Design the insulating body of a two-pole, 48 V, 500 A clip for a 6 mm busbar. Distances run from the clip's axis and its flange's earthed face; forward is toward the rack.

Fixed face: flange 55 x 25.2; M3 threads 40 apart in 6 mm bosses, 1.55 forward; prongs 19 across, ending 31 forward; slot 6.5 wide, mouth 13.5, floor 3.05 forward; key 3 wide, 29.7 over all.

Each pole enters from behind: a pack 2.42 thick, inner face 3.3 off axis, fingers 19.5 high, tail 22.8 high, ending 38 back. The tips, 26.8 forward, rest preloaded and open 0.55 under 57 N. A 0.46 steel spring outside the pack presses them inward; its bow bears on the prong's wall 7.3 off axis, 14 forward. Two lances a pole, 3.5 wide, at heights ±8, end 11.2 back and 8.6 off axis; they must hold 147 N.

A 0.38 earth plate covers the flange, with six 5 mm tabs round its edge (one in the middle of each end, four on the long sides 16.8 off axis) and three 4 mm fingers along each prong at 7.8 pitch.

Warm air, flame rated; 20,000 a year.

PA6-GF30 V0, injection moulded, suits this many features at 20,000 a year. The mould opens along the prongs. Draft of 0.5° makes the slot taper, so its 6.5 mm is set at half depth.

Each pole slides into a channel from behind. Grooves hold the tail's edges, and a lip 26.1 mm forward catches the tips and keeps them preloaded. Side windows take the lances; slides form them.

A 1.8 mm divider runs back between the tails to 37 mm. The lower rail is equally long and has parallel sides, so a pole bears on it far behind its groove and can't rock much.

Grooves in the prongs take the earth fingers, and notches in the flange's edge the tabs. Coring leaves walls of about 2 mm at the flange and body, but the flange's long edges stay 3.25 mm thick between the notches, and the body has only 1.1 mm outside the tail's grooves. The M3 inserts go in from behind: their heads seat in counterbores and take the screws' pull.

The model, in FreeCAD:

```python
"""Housing."""

import FreeCAD as App
import Part
from FreeCAD import Vector
from math import cos, radians, sin, tan

CLIP_H, FLANGE_L, NOSE_W, SLOT_W, MOUTH_W = 25.2, 55, 19, 6.5, 13.5
BOSS_D, BOSS_H, BOSS_PITCH = 6, 1.55, 40
TIP_Y, FLOOR_Y = -BOSS_H - 29.45, -BOSS_H - 1.5
KEY_W, KEY_RIB, KEY_H, KEY_T, KEY_R = 12, 3, 4.5, 2, 2
FLANGE_Y, FLANGE_R = 5.8, 4.5  # rear face, where the mould parts
BODY_W, BODY_Y = 23.8, 14
DIVIDER_T, DIVIDER_Y = 1.8, 37
WALL, ROOT_R, DRAFT = 2, 0.7, 0.5
CHANNEL_X, CHANNEL_H, CHANNEL_R = 1.2, 20.8, 0.4  # room for one pole's fingers
LIP_Y, POCKET_Y, POCKET_X = -26.1, -27.3, 6.8  # the fingers' tips rest behind a lip, and the pocket's back stops their overtravel
SEAT_PLAY, SEAT_LEAD, RAIL_Y = 0.1, 0.7, 19.5  # the contacts' edges lie in grooves, whose inner walls run on as rails; the lower rail is as long as the divider, so that a pole can't rock
CATCH_Y, CATCH_PLAY = 6.3, 0.2  # windows for the lances of the backing springs
CORE_X, EAR_X = (9.5, 13.5), (10, 25.5)  # coring in the sides of the body and behind the flange
GROOVE_W, GROOVE_X = 5, 7.3  # a ground finger's groove at the prong's tip
NOTCH_DEPTH, NOTCH_PLAY = 1.25, 0.6  # for the tabs of the ground springs
INSERT_D, INSERT_L = 4, 5.7  # set from behind: the knurl melts into the flange, and the plain pilot ends flush with the boss
INSERT_HEAD_D = 5.5
GROUND_T = 0.38
GROUND_X, GROUND_REST_Y = 9.2, -13  # the fingers lie on the floors of their grooves up to here, so that the nose floats 3 in the panel's opening of 26
GROUND_PITCH = 7.8
PLATE_FROM = 10.9
TAB_W = 5
TAB_X = 16.8
CONTACT_T = 1.21
CONTACT_X = 3.3
FINGERS = 11
FINGER_PITCH = 1.8
FINGER_TIP_W = 1.5
COMB_H = (FINGERS - 1) * FINGER_PITCH + FINGER_TIP_W
TAIL_H = 22.8
FINGER_ROOT_Y = 8
CROWN_X, CROWN_Y, RAMP = 2.8, -22.65, 27  # Open Rack V3: power meets 21.10 before the bosses


def on_ramp(y, behind=0.0):
    """The point at y on the middle of the ramp that all fingers end in, or that far behind it."""
    return CROWN_X + (CROWN_Y - y) * tan(radians(RAMP)) + behind / cos(radians(RAMP)), y


BACK_T = 0.46
BOW_X = 7.1
BOW_Y = -14
LANCE_W = 3.5
LANCE_TIP = (8.6, 11.2)
NECK_H = 24
SLOPE = tan(radians(DRAFT))
RAIL_X, RAIL_Z, RAIL_H = CONTACT_X - SEAT_PLAY / 2, (NECK_H + CHANNEL_H) / 4, (NECK_H - CHANNEL_H) / 2  # a rail lies between the channel and the divider's edge

ORIGIN = Vector(0, 0, 0)
X_AXIS, Y_AXIS, Z_AXIS = Vector(1, 0, 0), Vector(0, 1, 0), Vector(0, 0, 1)


def rounded(y, width, height, radius=0, x=0, z=0):
    """An upright rectangle at y, centred on x and z, with rounded corners if it has a radius."""
    u, v = width / 2 - radius, height / 2 - radius
    corners = [Vector(x + i * u, y, z + k * v) for i, k in ((1, 1), (-1, 1), (-1, -1), (1, -1))]
    if not radius:
        return Part.makePolygon([*corners, corners[0]])
    arcs = []
    for n, centre in enumerate(corners):
        angles = [radians(90 * n + turn) for turn in (0, 45, 90)]
        arcs.append(Part.Arc(*[centre + Vector(radius * cos(a), 0, radius * sin(a)) for a in angles]))
    sides = [Part.LineSegment(a.EndPoint, b.StartPoint) for a, b in zip(arcs, arcs[1:] + arcs[:1])]
    return Part.Wire([curve.toShape() for pair in zip(arcs, sides) for curve in pair])


def wedge(start, end, size, end_size, x=0, z=0):
    """A block along y between two upright rectangles, both centred on x and z."""
    (y0, (w0, h0)), (y1, (w1, h1)) = sorted([(start, size), (end, end_size)])
    return Part.makeWedge(
        x - w0 / 2, y0, z - h0 / 2, z - h1 / 2, x - w1 / 2,
        x + w0 / 2, y1, z + h0 / 2, z + h1 / 2, x + w1 / 2,
    )


def drafted(start, end, width, height, radius=0, x=0, z=0, slope=SLOPE):
    """A block along y that has its full size at the start and narrows towards the end."""
    inset = slope * abs(end - start)
    end_width, end_height = width - 2 * inset, height - 2 * inset
    if not radius:
        return wedge(start, end, (width, height), (end_width, end_height), x, z)
    u, v = width - 2 * radius, height - 2 * radius
    wide = wedge(start, end, (width, v), (end_width, v), x, z)
    tall = wedge(start, end, (u, height), (u, end_height), x, z)
    (y0, r0), (y1, r1) = sorted([(start, radius), (end, radius - inset)])
    quarter = Part.makeCone(r0, r1, y1 - y0, ORIGIN, Z_AXIS, 90).rotated(ORIGIN, X_AXIS, -90)
    corners = [
        quarter.rotated(ORIGIN, Y_AXIS, 90 * n).translated(Vector(x + i * u / 2, y0, z + k * v / 2))
        for n, (i, k) in enumerate(((1, -1), (-1, -1), (-1, 1), (1, 1)))
    ]
    return wide.multiFuse([tall, *corners]).removeSplitter()


def prism(points, height):
    """A prism on an outline seen from above, with its middle at z = 0."""
    outline = [Vector(x, y, -height / 2) for x, y in points]
    return Part.Face(Part.makePolygon([*outline, outline[0]])).extrude(Vector(0, 0, height))


def turned(shape):
    """The same for the other pole, half a turn round the y axis."""
    return shape.rotated(ORIGIN, Y_AXIS, 180)


def channel():
    """The room for one pole's fingers: it narrows ahead of the backing spring's bow, and ends behind the lip."""
    back, lean = BOW_X + BACK_T / 2, SLOPE * (BODY_Y - BOW_Y)
    lip, end = (on_ramp(y, -CONTACT_T / 2)[0] for y in (LIP_Y, POCKET_Y))
    way = [(BODY_Y, CHANNEL_X, back + lean), (BOW_Y, CHANNEL_X + lean, back), (LIP_Y, SLOT_W / 3, POCKET_X)]
    pocket = [(LIP_Y, lip, POCKET_X), (POCKET_Y, end, POCKET_X - SLOPE * (LIP_Y - POCKET_Y))]
    rooms = []
    for sections in (way, pocket):
        outlines = [
            rounded(y, x1 - x0, CHANNEL_H - 2 * SLOPE * (BODY_Y - y), CHANNEL_R, x=(x0 + x1) / 2)
            for y, x0, x1 in sections
        ]
        rooms.append(Part.makeLoft(outlines, True, True))
    return rooms[0].fuse(rooms[1])


def catch_windows(length):
    """The two windows of one pole, from the channel outward."""
    rear = LANCE_TIP[1] + CATCH_PLAY
    windows = []
    for side in (-1, 1):
        window = drafted(
            -BOW_X,
            -BOW_X - length,
            rear - CATCH_Y,
            LANCE_W + 2 * CHANNEL_R,
            CHANNEL_R,
            x=(CATCH_Y + rear) / 2,
            z=side * (COMB_H - LANCE_W) / 2,
            slope=-SLOPE,
        )
        windows.append(window.rotated(ORIGIN, Z_AXIS, 90))
    return windows


flange = drafted(FLANGE_Y, GROUND_T, FLANGE_L, CLIP_H, FLANGE_R)
nose = drafted(FLANGE_Y, TIP_Y, NOSE_W + SLOPE * (FLANGE_Y - TIP_Y), CLIP_H)
body = drafted(FLANGE_Y, BODY_Y, BODY_W, CLIP_H)
# divider between the poles
divider = drafted(BODY_Y, DIVIDER_Y, DIVIDER_T, NECK_H)
upper_rail = drafted(BODY_Y, RAIL_Y, 2 * RAIL_X, RAIL_H, z=RAIL_Z)
# lower rail; the tails bear on its sides, which are parallel
lower_rail = wedge(
    BODY_Y,
    DIVIDER_Y,
    (2 * RAIL_X, RAIL_H),
    (2 * RAIL_X, RAIL_H - 2 * SLOPE * (DIVIDER_Y - BODY_Y)),
    z=-RAIL_Z,
)
housing = flange
for part in (nose, body, divider, upper_rail, lower_rail):
    housing = housing.fuse(part).removeSplitter()

# ends of the rails
ends = []
for edge in housing.Edges:
    c = edge.CenterOfMass
    if min(abs(c.y - y) for y in (RAIL_Y, DIVIDER_Y)) < 0.1 and abs(c.x) > RAIL_X - 0.1:
        ends.append(edge)
housing = housing.makeChamfer(SEAT_LEAD, ends)
# roots of the nose and the body
roots = []
for edge in housing.Edges:
    c = edge.CenterOfMass
    if abs(c.z) < 0.1 and abs(c.x) < BODY_W / 2 + 0.1 and GROUND_T - 0.1 < c.y < FLANGE_Y + 0.1:
        roots.append(edge)
housing = housing.makeFillet(ROOT_R, roots)

bosses = [
    Part.makeCylinder(BOSS_D / 2, GROUND_T + BOSS_H, Vector(x, GROUND_T, 0), Vector(0, -1, 0))
    for x in (-BOSS_PITCH / 2, BOSS_PITCH / 2)
]
# back of the key
key = drafted(FLANGE_Y, FLANGE_Y - KEY_T, KEY_W, 2 * KEY_H, KEY_R, z=CLIP_H / 2)
# rib of the key
rib = drafted(FLANGE_Y, FLOOR_Y, KEY_RIB, 2 * KEY_H, z=CLIP_H / 2)
front_top = max(rib.Edges, key=lambda e: e.CenterOfMass.z - e.CenterOfMass.y)
rib = rib.makeFillet(KEY_R, [front_top])
for part in (*bosses, key, rib):
    housing = housing.fuse(part).removeSplitter()

# the slot and the prongs' bevels of 45 degrees, from above; the slot has its standard width halfway along
lean, mouth = SLOPE * (FLOOR_Y - TIP_Y) / 2, MOUTH_W / 2
side = [(SLOT_W / 2 - lean, FLOOR_Y), (SLOT_W / 2 + lean, TIP_Y + mouth - SLOT_W / 2 - lean), (mouth, TIP_Y)]
slot = prism([*side, *((-x, y) for x, y in reversed(side))], 2 * CLIP_H)
bevel = prism([(mouth, TIP_Y), (2 * mouth, TIP_Y), (2 * mouth, TIP_Y + mouth)], 2 * CLIP_H)
housing = housing.cut(slot)

# grooves for the ground fingers
rest = GROUND_X - GROUND_T / 2
groove = Part.makeLoft(
    [
        rounded(y, PLATE_FROM - floor, GROOVE_W - 2 * SLOPE * (y - TIP_Y), x=(floor + PLATE_FROM) / 2)
        for y, floor in ((TIP_Y, GROOVE_X), (GROUND_REST_Y, rest), (GROUND_T, rest + SLOPE * (GROUND_T - GROUND_REST_Y)))
    ],
    True,
    True,
)
grooves = [groove.translated(Vector(0, 0, k * GROUND_PITCH)) for k in (-1, 0, 1)]

# seats of the contacts, with a lead-in
inner, outer = RAIL_X, CONTACT_X + 2 * CONTACT_T + SEAT_PLAY / 2
seat = prism(
    [(inner, FINGER_ROOT_Y), (outer, FINGER_ROOT_Y), (outer, BODY_Y - 2 * SEAT_LEAD), (outer + SEAT_LEAD, BODY_Y), (inner, BODY_Y)],
    TAIL_H + SEAT_PLAY,
)

# both poles alike
for cutter in (bevel, *grooves, seat, channel(), *catch_windows(BODY_W / 2)):
    housing = housing.cut(cutter).cut(turned(cutter))

# notches for the tabs
for x in (-FLANGE_L / 2, FLANGE_L / 2):
    housing = housing.cut(drafted(GROUND_T, FLANGE_Y, 2 * NOTCH_DEPTH, TAB_W + NOTCH_PLAY, x=x))
for x in (-TAB_X, TAB_X):
    for z in (-CLIP_H / 2, CLIP_H / 2):
        housing = housing.cut(drafted(GROUND_T, FLANGE_Y, TAB_W + NOTCH_PLAY, 2 * NOTCH_DEPTH, x=x, z=z))

# coring of the body
core_y = GROUND_T + WALL
coring = drafted(BODY_Y, core_y, CORE_X[1] - CORE_X[0], CLIP_H - 2 * WALL, ROOT_R, x=sum(CORE_X) / 2)
housing = housing.cut(coring).cut(turned(coring))

# coring of the flange, round the seats of the inserts
coring = drafted(
    FLANGE_Y,
    core_y,
    EAR_X[1] - EAR_X[0],
    CLIP_H - 2 * (WALL + NOTCH_DEPTH),
    FLANGE_R - WALL,
    x=sum(EAR_X) / 2,
)
seat_r = INSERT_D / 2 + WALL
floor_r = seat_r + SLOPE * (FLANGE_Y - core_y)
seat_end = Part.makeCone(floor_r, seat_r, FLANGE_Y - core_y, ORIGIN, Z_AXIS, 180)
seat_end = seat_end.rotated(ORIGIN, X_AXIS, -90).rotated(ORIGIN, Y_AXIS, 90)
seat_end = seat_end.translated(Vector(BOSS_PITCH / 2, core_y, 0))
seat_sides = wedge(
    FLANGE_Y,
    core_y,
    (2 * INSERT_D, 2 * seat_r),
    (2 * INSERT_D, 2 * floor_r),
    x=BOSS_PITCH / 2 + INSERT_D,
)
coring = coring.cut(seat_end.fuse(seat_sides))
housing = housing.cut(coring).cut(turned(coring))

# holes for the inserts
for x in (-BOSS_PITCH / 2, BOSS_PITCH / 2):
    top, down = Vector(x, FLANGE_Y, 0), Vector(0, -1, 0)
    hole = Part.makeCylinder(INSERT_D / 2, FLANGE_Y + BOSS_H + 1, top, down)
    head = Part.makeCylinder((INSERT_HEAD_D + 0.3) / 2, FLANGE_Y + BOSS_H - INSERT_L, top, down)
    housing = housing.cut(hole).cut(head)

result = housing.removeSplitter()
Part.show(result)
```
